- Floor of a SCARA robot's outer arm; every drive in the arm stands on it.
- Datum: elbow axis, x towards the quill, height 0 at the sole.
- Elbow gear under the sole: pilot 56 × 10 mm, six M5 threads on an 82 mm circle. Its motor's flange sits at +32: pilot 50 mm, four M5 on a 70 mm circle.
- Quill nut at x = 250: outside 56 mm, flange 72 mm at +4, six M4 on a 64 mm circle. A guard sleeve with an 80 mm flange hangs below, at −14.
- Screwed down at y = ±41: roll drive at +45 (x = 50.7 and 90.7); lift drive at +63 (x = 120.5 and 160.5); lift frame at +63 (x = 194 and 207).
- Elbow bumper at x = 198: 14 mm spigot, M8, 1.8 kN sideways.
- The link under the arm has its top at −11. With the bumper fully pressed, at 155° of elbow, its flank comes to about 36 mm from the quill's axis, so the quill's boss needs a flat on each side.
- Tool load 150 N upward at the quill.
- Covers leave 54 mm either side of the axis line.
- Smaller mates: guard sleeve, four M4 on a 68 mm circle; lift frame, two 4 mm dowels at x = 219; two M5 posts at +32 (x = −37.5, y = ±18); covers, eight M3 from below; earth wire, one M4 at +32; a 5 mm pin from below at x = 50.5 for the elbow's zero. The roll drive's shaft end, with its screw, reaches down to +8 at x = 70.7.
- 500 a year.

Seats at six heights on one floor mean a lot of chips from solid, so I cast it in A356 in sand and mill little more than the sole and the seats. It parts at the sole, and everything above draws upward with draft.

The floor is 12 mm thick and 53 mm in radius round both axes. The tool's 150 N, 200 mm from the edge of the elbow boss, bends it with 30 N m. The plate alone sees about 12 MPa (106 × 12² / 6 = 2,540 mm³).

Two rails, about 11 mm wide at the top, carry the drives along the sides and leave the middle free for pulleys and belts. They step from 45 to 63 mm at x = 106, between the two drive plates.

A 95 mm boss lifts the elbow motor's seat to +32. An 80 mm boss reaches down to −14, which gives the quill nut an 18 mm deep bore and the sleeve its face. A smaller boss, up to +26, gives the bumper's M8 its thread. O-ring grooves at the gear and motor pilots keep the grease in.

CAD program (build123d, mm):

```python
"""Arm base."""

import math
from typing import NamedTuple
from build123d import *

UP, DOWN = (0, 0, 1), (0, 0, -1)
FOOT = (Align.CENTER, Align.CENTER, Align.MIN)
PITCH = {3: 0.5, 4: 0.7, 5: 0.8, 6: 1, 8: 1.25, 10: 1.5}
CLEAR = {3: 3.4, 4: 4.5, 5: 5.5, 6: 6.6, 8: 9, 10: 11}
HEAD_BORE = {4: 8, 5: 10, 6: 11, 8: 15, 10: 17.5}
DRILL_POINT = 140
LEAD_IN = 0.5
REAM_STOCK = 0.2
PRESS = -0.02


class Holes(NamedTuple):
    """Like holes: their mouths, the way they are drilled, and their sizes."""
    points: list
    way: tuple
    d: float
    depth: float
    through: bool = True
    pitch: float = 0
    bore: tuple = (0, 0)
    sink: float = 0
    ream: bool = False
    point: float = DRILL_POINT

    @property
    def drill_d(self):
        return round(self.d - self.pitch - REAM_STOCK * self.ream, 1)

    @property
    def drill_depth(self):
        return self.depth if self.through else self.depth + (0.6 if self.ream else math.ceil(3 * self.pitch) or 1)


def tapped(size, points, way, depth, through=False, pitch=0):
    return Holes(points, way, size, depth, through, pitch or PITCH[size])


def passing(size, points, way, depth, sunk=0):
    """Clearance holes, counterbored to the depth sunk."""
    return Holes(points, way, CLEAR[size], depth, bore=(HEAD_BORE[size], sunk) if sunk else (0, 0))


def reamed(d, points, way, depth, through=False):
    return Holes(points, way, d, depth, through, ream=True)


def polar(r, angle):
    return r * math.cos(math.radians(angle)), r * math.sin(math.radians(angle))


def circle_of(pcd, count, start=0, x=0):
    return [(x + u, v) for u, v in (polar(pcd / 2, start + 360 * k / count) for k in range(count))]


def pairs(*points):
    """Each point and its mirror image across the middle plane."""
    return [(x, side * y) for x, y in points for side in (1, -1)]


def grid(x, y, about=(0, 0)):
    return [(about[0] + u, about[1] + v) for u, v in pairs((x, y), (-x, y))]


def at_z(z, points):
    return [(x, y, z) for x, y in points]


def mouths(holes, sunk=0):
    """A place at each hole, with z pointing out of it."""
    way = Vector(holes.way)
    return [Plane(Vector(p) + way * sunk, z_dir=-way).location for p in holes.points]


def chamfered(profile):
    """The (r, z) corners of a turned profile; a third number is that corner's chamfer."""
    corners = []
    for k, (r, z, *size) in enumerate(profile):
        if not size:
            corners.append((r, z))
            continue
        for other in (profile[k - 1], profile[(k + 1) % len(profile)]):
            step = size[0] / math.dist((r, z), other[:2])
            corners.append((r + (other[0] - r) * step, z + (other[1] - z) * step))
    return [p for p, before in zip(corners, [corners[-1], *corners]) if math.dist(p, before) > 1e-6]


def section(profile):
    with BuildSketch(Plane.XZ) as half:
        with BuildLine():
            Polyline(chamfered(profile), close=True)
        make_face()
    return half.sketch


def cutter(profile):
    with BuildPart(mode=Mode.PRIVATE) as tool:
        revolve(section(profile), Axis.Z)
    return tool.part


def drill(*patterns):
    """Cuts hole patterns from the piece that is being built."""
    for h in patterns:
        r, (bore_d, bore_depth) = h.d / 2, h.bore
        if bore_d:
            wall = [(bore_d / 2, 0), (bore_d / 2, -bore_depth), (r, -bore_depth)]
        else:
            wall = [(h.sink / 2, 0), (r, r - h.sink / 2)] if h.sink else [(r, 0)]
        wall = [(0, 0.5), (wall[0][0], 0.5), *wall[bool(bore_d) or not h.sink:]]
        if h.through:
            wall += [(r, -h.depth - 0.5), (0, -h.depth - 0.5)]
        else:
            core = h.drill_d / 2
            wall += [(r, -h.depth), (core, -h.depth)] if h.pitch or h.ream else []
            wall += [(core, -h.drill_depth), (0, -h.drill_depth - core / slope(h.point / 2))]
        tool = cutter(wall)
        with Locations(*mouths(h)):
            add(tool, mode=Mode.SUBTRACT)


def recess(steps, x, z, way, y=0):
    """Cuts a stepped bore, (diameter, depth) from the face at z, with a lead-in on each step."""
    wall, last = [(0, 1), (steps[0][0] / 2 + LEAD_IN, 1)], 0
    for d, depth in steps:
        wall += [(d / 2 + LEAD_IN, -last), (d / 2, -last - LEAD_IN), (d / 2, -depth)]
        last = depth
    tool = cutter([*wall, (0, -last)])
    with Locations(Plane((x, y, z), z_dir=-Vector(way))):
        add(tool, mode=Mode.SUBTRACT)


def disc(d, z0, z1, at=(0, 0), mode=Mode.ADD):
    with Locations((*at, z0)):
        Cylinder(d / 2, z1 - z0, align=FOOT, mode=mode)


def block(x0, x1, y0, y1, z0, z1, mode=Mode.ADD):
    with Locations((x0, y0, z0)):
        Box(x1 - x0, y1 - y0, z1 - z0, align=(Align.MIN,) * 3, mode=mode)


def belt_outline(r0, r1, span, z=0):
    """Two circles, span apart along x, and the tangents between them."""
    lean = math.degrees(math.acos((r0 - r1) / span))
    (x0, y0), (x1, y1) = polar(r0, lean), polar(r1, lean)
    with BuildSketch(Plane.XY.offset(z), mode=Mode.PRIVATE) as outline:
        with BuildLine():
            ThreePointArc((x0, y0), (-r0, 0), (x0, -y0))
            Line((x0, -y0), (span + x1, -y1))
            ThreePointArc((span + x1, -y1), (span + r1, 0), (span + x1, y1))
            Line((span + x1, y1), (x0, y0))
        make_face()
    return outline.sketch


def slope(angle):
    return math.tan(math.radians(angle))


OUTER_ARM = 250
ZERO_PIN = 5
CAST_DRAFT, CAST_STOCK = 1.5, 2.5


class Gear(NamedTuple):
    """A cup-type strain wave unit. Its mounting face is z = 0, its output face z = height."""
    flange_d: float
    flange_t: float
    body_d: float
    height: float
    pilot_d: float
    cup_d: float
    bolt_pcd: float
    bolts: int
    bolt: int
    out_pcd: float
    out_screw: int
    out_depth: float


ELBOW_GEAR = Gear(93, 10, 72, 28, 56, 50, 82, 6, 5, 32, 6, 10)  # size 20 unit
GEAR_PILOT = 10
MOTOR_GAP = 32  # from a gear's mounting face to its motor's flange
ORING_DEPTH = 1.5
ORING_ROOM = 5.6
MOTOR_RING_DEPTH = 1.15
MOTOR_RING_ROOM = 4.2
MOTOR_PILOT = 50
MOTOR_PCD = 70
MOTOR_BOLTS = circle_of(MOTOR_PCD, 4, 45)
SEAT_DOWEL = 4
SEAT_DOWEL_DEPTH = 8
ELBOW_ZERO_R = 50.5
LIP_SCREWS, NOSE_LIP_SCREW = [(x, 48.5) for x in (60, 140, 222)], (292, 24)
BELT_PITCH = 5
PULLEY_TEETH = 20
ROLL_PULLEY_TEETH = 40
LIFT_BELT_LENGTH = 235
ROLL_BELT_LENGTH = 510
SCREW_X = 208


def pitch_r(teeth):
    return teeth * BELT_PITCH / math.tau


def belt_span(length, small, large):
    free = length - (small + large) * BELT_PITCH / 2
    return round((free + math.sqrt(free ** 2 - 8 * (pitch_r(large) - pitch_r(small)) ** 2)) / 4, 1)


LIFT_MOTOR_X = SCREW_X - belt_span(LIFT_BELT_LENGTH, PULLEY_TEETH, PULLEY_TEETH)
ROLL_MOTOR_X = OUTER_ARM - belt_span(ROLL_BELT_LENGTH, PULLEY_TEETH, ROLL_PULLEY_TEETH)
BASE_R, BASE_T, BASE_BOSS_D, BASE_PLINTH = 53, 12, 95, 24
RAIL_X, RAIL_Y, RAIL_W, RAIL_TOP = (44, 234), 41, 11, 63
ROLL_SEAT, RAIL_STEP_X = 45, 106  # the roll drive stands lower than the lift drive, so that its belt runs well under the ball screw
NOSE_BOSS_D, NOSE_BOSS_H = 80, 14
NOSE_FLAT, NOSE_FLAT_ANGLE, NOSE_FLAT_Z = 30, 111, -9.5
SPLINE_PAD_D, SPLINE_PAD, SLEEVE_PCD = 73, 4, 68
SLEEVE_BOLT_POINTS = pairs(polar(SLEEVE_PCD / 2, 45), polar(SLEEVE_PCD / 2, 160))
SPLINE_RING_D = 56
SPLINE_PCD = 64
MOTOR_PLATE_BOLT_X = 20
DECK_BOLTS, DECK_DOWELS, POSTS = pairs((194, RAIL_Y), (207, RAIL_Y)), pairs((219, RAIL_Y)), pairs((-37.5, 18))
BASE_ELBOW_RECESS = [(ELBOW_GEAR.pilot_d, GEAR_PILOT + 1), (MOTOR_PILOT, MOTOR_GAP + 1)]
BASE_SPLINE_RECESS = [(SPLINE_RING_D, NOSE_BOSS_H + SPLINE_PAD + 1)]
BASE_GEAR_BOLTS = passing(5, at_z(MOTOR_GAP, circle_of(ELBOW_GEAR.bolt_pcd, ELBOW_GEAR.bolts)), DOWN, MOTOR_GAP)
BASE_MOTOR_TAPS = tapped(5, at_z(MOTOR_GAP, MOTOR_BOLTS), DOWN, 11)
ELBOW_STOP_X = 198
STOP_BUSH_D = 14
STOP_SPIGOT = 6
STOP_BOSS = (22, 26)
BASE_STOP_RECESS = [(STOP_BUSH_D, STOP_SPIGOT + 0.5)]
BASE_STOP_TAP = tapped(8, [(ELBOW_STOP_X, 0, STOP_SPIGOT + 0.5)], UP, STOP_BOSS[1] - STOP_SPIGOT - 0.5, through=True)
BASE_ZERO_HOLE = reamed(ZERO_PIN, [(ELBOW_ZERO_R, 0, 0)], UP, 7)
FLOOR_POCKET = (24, 6)  # under the gearbox's end screw: its diameter, and the floor that is left
BASE_EARTH_TAP = tapped(4, [(0, 40, MOTOR_GAP)], DOWN, 9)
BASE_POST_TAPS = tapped(5, at_z(MOTOR_GAP, POSTS), DOWN, 10)
BASE_RAIL_TAPS = tapped(5, [*at_z(RAIL_TOP, DECK_BOLTS + grid(MOTOR_PLATE_BOLT_X, RAIL_Y, (LIFT_MOTOR_X, 0))), *at_z(ROLL_SEAT, grid(MOTOR_PLATE_BOLT_X, RAIL_Y, (ROLL_MOTOR_X, 0)))], DOWN, 13)
BASE_DOWELS = reamed(SEAT_DOWEL + PRESS, at_z(RAIL_TOP, DECK_DOWELS), DOWN, SEAT_DOWEL_DEPTH)
BASE_SPLINE_TAPS = tapped(4, at_z(SPLINE_PAD, circle_of(SPLINE_PCD, 6, x=OUTER_ARM)), DOWN, 7.5)
BASE_SLEEVE_TAPS = tapped(4, [(OUTER_ARM + x, y, -NOSE_BOSS_H) for x, y in SLEEVE_BOLT_POINTS], UP, 8)
BASE_LIP_TAPS = tapped(3, at_z(0, pairs(*LIP_SCREWS, NOSE_LIP_SCREW)), UP, 6.5)


def arm_base_casting():
    """It parts at the stock under its sole."""
    low = -CAST_STOCK
    with BuildPart(mode=Mode.PRIVATE) as casting:
        extrude(belt_outline(BASE_R, BASE_R, OUTER_ARM, low), BASE_T - low, taper=CAST_DRAFT)
        with BuildSketch(Plane.XY.offset(BASE_T)):
            with Locations(*pairs((sum(RAIL_X) / 2, RAIL_Y))):
                RectangleRounded(RAIL_X[1] - RAIL_X[0], RAIL_W + 2, 5)
        extrude(amount=RAIL_TOP + CAST_STOCK - BASE_T, taper=CAST_DRAFT - 0.3)
        with BuildSketch(Plane.XZ) as step:
            corner, above = (RAIL_STEP_X - CAST_STOCK, ROLL_SEAT + CAST_STOCK), RAIL_TOP + 2 * CAST_STOCK
            Polygon((0, corner[1]), corner, (corner[0] + 1, above), (0, above), align=None)
            fillet(step.vertices().sort_by_distance(corner)[0], 3)
        extrude(amount=BASE_R, both=True, mode=Mode.SUBTRACT)
        with Locations((ELBOW_STOP_X, 0, BASE_T)):
            Cone(STOP_BOSS[0] / 2 + 0.5, STOP_BOSS[0] / 2, STOP_BOSS[1] - BASE_T, align=FOOT)
        with Locations((0, 0, BASE_T)):
            Cone(BASE_BOSS_D / 2 + 0.6, BASE_BOSS_D / 2, MOTOR_GAP + CAST_STOCK - BASE_T, align=FOOT)
        with BuildSketch(Plane.XY.offset(BASE_T)):
            with Locations(*pairs((RAIL_X[0] / 2 + 12, RAIL_Y - 4))):
                Rectangle(RAIL_X[0] - 8, RAIL_W + 1)
        extrude(amount=BASE_PLINTH - BASE_T, taper=CAST_DRAFT)
        deck = casting.faces().filter_by(lambda f: abs(f.center().Z - BASE_T) < 0.01).sort_by(SortBy.AREA)[-1]
        fillet([edge for wire in deck.inner_wires() for edge in wire.edges()], 3)
        with Locations((OUTER_ARM, 0, low)):
            Cone(NOSE_BOSS_D / 2 + 2.5, NOSE_BOSS_D / 2 + 2, NOSE_BOSS_H, rotation=(180, 0, 0), align=FOOT)
        fillet(casting.faces().filter_by(lambda f: abs(f.center().Z - low) < 0.01)[0].inner_wires()[0].edges(), 3)
    return casting.part


def nose_flats(x, z0, z1):
    """Cuts both flats, about the quill's axis at x."""
    with Locations(*(Pos(x, 0, z0) * Rot(0, 0, side * NOSE_FLAT_ANGLE) * Pos(NOSE_FLAT, 0) for side in (1, -1))):
        Box(NOSE_BOSS_D / 4, NOSE_BOSS_D, z1 - z0, align=(Align.MIN, Align.CENTER, Align.MIN), mode=Mode.SUBTRACT)


with BuildPart() as base:
    add(arm_base_casting())
    with BuildSketch():
        Rectangle(4 * OUTER_ARM, 4 * BASE_R)
        with Locations((OUTER_ARM, 0)):
            Circle(NOSE_BOSS_D / 2, mode=Mode.SUBTRACT)
    extrude(amount=-2 * NOSE_BOSS_H, mode=Mode.SUBTRACT)
    block(-OUTER_ARM, 2 * OUTER_ARM, -2 * BASE_R, 2 * BASE_R, -NOSE_BOSS_H, RAIL_TOP, Mode.INTERSECT)
    nose_flats(OUTER_ARM, -NOSE_BOSS_H, NOSE_FLAT_Z)
    disc(BASE_BOSS_D + 3, MOTOR_GAP, RAIL_TOP, mode=Mode.SUBTRACT)
    block(0, RAIL_STEP_X, -BASE_R, BASE_R, ROLL_SEAT, RAIL_TOP, Mode.SUBTRACT)
    disc(FLOOR_POCKET[0], FLOOR_POCKET[1], RAIL_TOP, (ROLL_MOTOR_X, 0), Mode.SUBTRACT)
    disc(SPLINE_PAD_D, SPLINE_PAD, RAIL_TOP, (OUTER_ARM, 0), Mode.SUBTRACT)
    recess(BASE_ELBOW_RECESS, 0, 0, UP)
    disc(ELBOW_GEAR.pilot_d + ORING_ROOM, 0, ORING_DEPTH, mode=Mode.SUBTRACT)
    disc(MOTOR_PILOT + MOTOR_RING_ROOM, MOTOR_GAP - MOTOR_RING_DEPTH, MOTOR_GAP, mode=Mode.SUBTRACT)
    recess(BASE_SPLINE_RECESS, OUTER_ARM, SPLINE_PAD, DOWN)
    recess(BASE_STOP_RECESS, ELBOW_STOP_X, 0, UP)
    drill(BASE_GEAR_BOLTS, BASE_MOTOR_TAPS, BASE_STOP_TAP, BASE_ZERO_HOLE, BASE_EARTH_TAP, BASE_POST_TAPS, BASE_RAIL_TAPS, BASE_DOWELS, BASE_SPLINE_TAPS, BASE_SLEEVE_TAPS, BASE_LIP_TAPS)

result = base.part
```
